Keep a 50 g pressure pad from dropping off the ball end of a clamp spindle, yet let a welder pull it off by hand for changing. Thrust doesn't pass through this part.

It sits in a groove inside the pad's cup, 14.3 mm in diameter and 1.3 mm wide, centred 2.2 mm above the ball's centre. The ball is 12 mm in diameter. To get there, the part is pushed down through a mouth of 13.8 mm that tapers to a 12.6 mm bore. Once it is in place, the ball snaps through it, and later out again, several times over the clamp's life.

It works in grease, near hot work. The yearly need is 8,000. Aim for a pull-off force between 10 and 50 N.

Two passages decide the size: the ring must close to get through the 12.6 mm bore and open to let a 12 mm ball through. An open ring of round spring wire does both.

With 1 mm wire on a mean diameter of 12.3 mm, it is 13.3 mm outside and 11.3 mm inside. It enters the 13.8 mm mouth freely, closes by 0.7 mm in the bore, and springs out into the groove. The ball then spreads it by 0.7 mm to 14 mm outside, which leaves 0.3 mm in the groove.

The ring covers 300°. The gap is 6.4 mm along the wire's centreline, and closing by 0.7 mm uses only 2.2 mm of it. Round wire gives the ball a smooth ramp from both sides. I estimate a pull-off force of about 15 N greased and 45 N dry, still to be tested. Coiling and cutting make it, and phosphate holds the grease.

The part in FreeCAD (millimetres):

```python
"""Retaining ring, from its own centre, which sits 2.2 mm above the ball's."""

import FreeCAD as App
import Part
from FreeCAD import Vector

RING_WIRE = 1
RING_D = 12.3
RING_ARC = 300

wire = Part.Wire(Part.makeCircle(RING_WIRE / 2, Vector(RING_D / 2, 0, 0), Vector(0, 1, 0)))
ring = Part.Face(wire).revolve(Vector(0, 0, 0), Vector(0, 0, 1), RING_ARC)

result = ring
Part.show(result)
```
